A vacuum pump's electronics bay needs a front, 1,500 a year, that closes it in room air and carries its connections. It seats on a flat 147 mm wide and 40 mm high, under a ledge, with a 126 × 37 mm opening and M3 threads at (±67.5, 5) and (±67.5, 32.5), in mm right and up from the middle of the flat's lower edge. Plugs meet an M16 power socket at (−49, 22), micro-USB at (−49, 8.25), a 5.4 × 9.6 mm fan socket at (−29, 11.8), latched above, and 9-way and 15-way D-subs at (−5.5, 13.25) and (35.5, 13.25), whose 4-40 posts stand 25.0 and 33.3 mm apart with 6 mm studs in 5 mm threads; a 3 mm lamp is at (−37.5, 7.25), an M3 cable clip at (5, 26), and the board with its soldered sockets enters from below, front attached.

Everything here lies in one plane, so the panel is a flat piece of 5052 aluminium sheet. A laser cuts the outline and all the openings in one setting, with no die to pay for at 1,500 a year.

At 144 × 39 mm it overlaps the bay's opening by 9 mm at each side, where the screws go, and stops 1 mm short of the ledge as it rises with the board.

The sheet is 1.5 mm thick, which leaves 6 − 1.5 = 4.5 mm of each post's stud in the 5 mm thread. Under 1 mm, the stud would bottom before it clamped the sheet.

A D-sub plug's shell slides over the socket's and into the panel, so those openings are 11.4 mm high round a 7.9 mm shell. The post holes are a close 3 mm, since the soldered sockets place the panel. The 3.4 mm screw holes then take up its position on the base. A notch above the fan socket clears the plug's latch.

The model, in build123d:

```python
"""Panel."""

from build123d import *

PANEL_W, PANEL_H, PANEL_T = 144, 39, 1.5
PANEL_HOLES = [(x, y) for x in (-67.5, 67.5) for y in (5, 32.5)]
BOARD_TOP = 7
POWER_XY = (-49, 22)
POWER_D = 16
USB_XY, LAMP_XY, CLIP_XY = (-49, BOARD_TOP + 1.25), (-37.5, BOARD_TOP + 0.25), (5, 26)
FAN_SOCKET_X = -29
FAN_SOCKET_W = 5.4
FAN_SOCKET_H = 9.6
DSUB_Y = BOARD_TOP + 6.25
DSUBS = {9: (-5.5, 25, 16.3), 15: (35.5, 33.3, 24.6)}  # IEC 60807-3: place, screw centres, shell width


def d_shape(width, grow=0):
    with BuildSketch() as shape:
        Trapezoid(width + 2 * grow + 0.8, 7.9 + 2 * grow, 80, rotation=180)
        fillet(shape.vertices(), 2.4 + grow)
    return shape.sketch


POST_HOLES = [(x + side * centres / 2, DSUB_Y) for x, centres, _ in DSUBS.values() for side in (-1, 1)]

with BuildPart() as panel:
    with BuildSketch():
        RectangleRounded(PANEL_W, PANEL_H, 1, align=(Align.CENTER, Align.MIN))
        for places, d in ((PANEL_HOLES + [CLIP_XY], 3.4), (POST_HOLES, 3), ([LAMP_XY], 3.2), ([POWER_XY], POWER_D + 0.2)):
            with Locations(places):
                Circle(d / 2, mode=Mode.SUBTRACT)
        for x, _, width in DSUBS.values():
            add(Pos(x, DSUB_Y) * d_shape(width, 1.75), mode=Mode.SUBTRACT)  # passes the plug's shell
        with Locations(USB_XY):
            RectangleRounded(8.5, 3.8, 1.2, mode=Mode.SUBTRACT)
        with Locations((FAN_SOCKET_X, BOARD_TOP + FAN_SOCKET_H / 2)):
            RectangleRounded(FAN_SOCKET_W + 2, FAN_SOCKET_H + 2, 0.8, mode=Mode.SUBTRACT)
            RectangleRounded(4.5, 9.5, 1, align=(Align.CENTER, Align.MIN), mode=Mode.SUBTRACT)  # for the plug's latch
    extrude(amount=PANEL_T)

result = panel.part
```
